- Upper half of the housing of a satellite's antenna drive. It holds the upper bearing and the motor's stator in line with the lower half.
- Datum: the lower half's top face, height 0. Its bore is 110 mm, its flange 156 mm across, with twelve M5 positions on a 136 mm circle: four tapped holes at azimuths 0, 90, 180 and 270 degrees, and eight clearance holes every 45 degrees from 22.5.
- Bearing sleeve: 73.94 mm outside, bonded in from above, 12 mm deep, under a 90 mm collar that seats at height 94.
- Stator: 100 mm across, 15 long, bonded in from below, with its upper face at 34. Its windings reach 93 mm across and 6 mm beyond each face.
- A key must reach a set screw inside, at height 42 and azimuth 0; the opening is closed afterwards.
- Load: 9 kg under 8 g along the axis with 2 g across at launch, and under 11 g along it at the end of the apogee burn.
- Two a year.

Alignment matters more than strength here: 9 kg under 11 g is only 1.0 kN. The bearing's seat, the stator's seat and the spigot must share one axis. The bores therefore step down from below, 100.05, 95 and 74 mm, and one chucking reaches them all and the spigot.

The spigot is 109.96 mm across and enters the lower half by 5 mm, with 0.02 mm a side. The stator stops on the shoulder at height 34, and the 95 mm bore above it clears the windings by 1 mm a side. The 74 mm bore leaves 0.03 mm a side for the sleeve's adhesive.

The body is 110 mm outside, so its wall above the stator is 7.5 mm. That is enough for an M6 thread at the key's opening, which a screw then shuts. The 6 mm flange has twelve 5.5 mm holes. At two a year it is turned from 6061 bar.

CAD program (FreeCAD, mm):

```python
"""Upper housing. Its z = 0 lies 6 mm below the lower half's top face, so each z here is the brief's height plus 6."""

import math
import FreeCAD as App
import Part
from FreeCAD import Vector

HOUSING_FLANGE_R = 78
HOUSING_BOLT_R = 68
HOUSING_FLANGE_T = 6
HOUSING_Z, HOUSING_END, HOUSING_SPIGOT_R, HOUSING_ROOM_R = (-80, 100), 12, 55, 47.5
SEAT_R = 37
STATOR_D = 100
STATOR_Z = 40
ROTOR_COLLAR = (3, 12)
DOWN = Vector(0, 0, -1)


def polar(r, az, z=0):
    a = math.radians(az)
    return Vector(r * math.cos(a), r * math.sin(a), z)


def spaced(count, first=0):
    return [first + 360 * k / count for k in range(count)]


def circle_of(count, r, z, first=0):
    return [polar(r, az, z) for az in spaced(count, first)]


HOUSING_SCREWS = circle_of(4, HOUSING_BOLT_R, 2 * HOUSING_FLANGE_T, 0)
DRIVE_BOLTS = circle_of(8, HOUSING_BOLT_R, 2 * HOUSING_FLANGE_T, 22.5)
ROTOR_TOP = STATOR_Z + 2
PURGE_PORT = polar(HOUSING_SPIGOT_R, 0, ROTOR_TOP + ROTOR_COLLAR[1] / 2)  # it lets a key in to the rotor's set screw, and a screw shuts it


def section(points):
    """A polygon; a third number at a corner is its chamfer."""
    outline = []
    for before, (x, z, *cut), after in zip(points[-1:] + points[:-1], points, points[1:] + points[:1]):
        here = Vector(x, 0, z)
        if cut:
            for p in (before, after):
                outline.append(here + (Vector(p[0], 0, p[1]) - here).normalize() * cut[0])
        else:
            outline.append(here)
    return Part.Face(Part.makePolygon(outline + outline[:1]))


def drill(place, d, depth, direction=DOWN):
    """A hole's cylinder, which starts 1 mm outside the surface."""
    return Part.makeCylinder(d / 2, depth + 1, place - direction, direction)


STATOR_SEAT_R = STATOR_D / 2 + 0.025
UPPER_HOUSING_HOLES = [drill(p, 5.5, HOUSING_FLANGE_T + 1) for p in HOUSING_SCREWS + DRIVE_BOLTS]
UPPER_HOUSING_HOLES.append(drill(PURGE_PORT, 6, 9, Vector(-1, 0, 0)))

high, t, spigot = HOUSING_Z[1], HOUSING_FLANGE_T, HOUSING_SPIGOT_R - 0.02

profile = section([
    (STATOR_SEAT_R, 1, 0.5), (spigot, 1, 0.5), (spigot, t),
    (HOUSING_FLANGE_R, t, 0.5), (HOUSING_FLANGE_R, 2 * t, 0.5), (HOUSING_SPIGOT_R, 2 * t),
    (HOUSING_SPIGOT_R, high, 1), (SEAT_R, high, 0.5), (SEAT_R, high - HOUSING_END),
    (HOUSING_ROOM_R, high - HOUSING_END), (HOUSING_ROOM_R, STATOR_Z), (STATOR_SEAT_R, STATOR_Z),
])

result = profile.revolve(Vector(0, 0, 0), Vector(0, 0, 1), 360).cut(UPPER_HOUSING_HOLES)
Part.show(result)
```
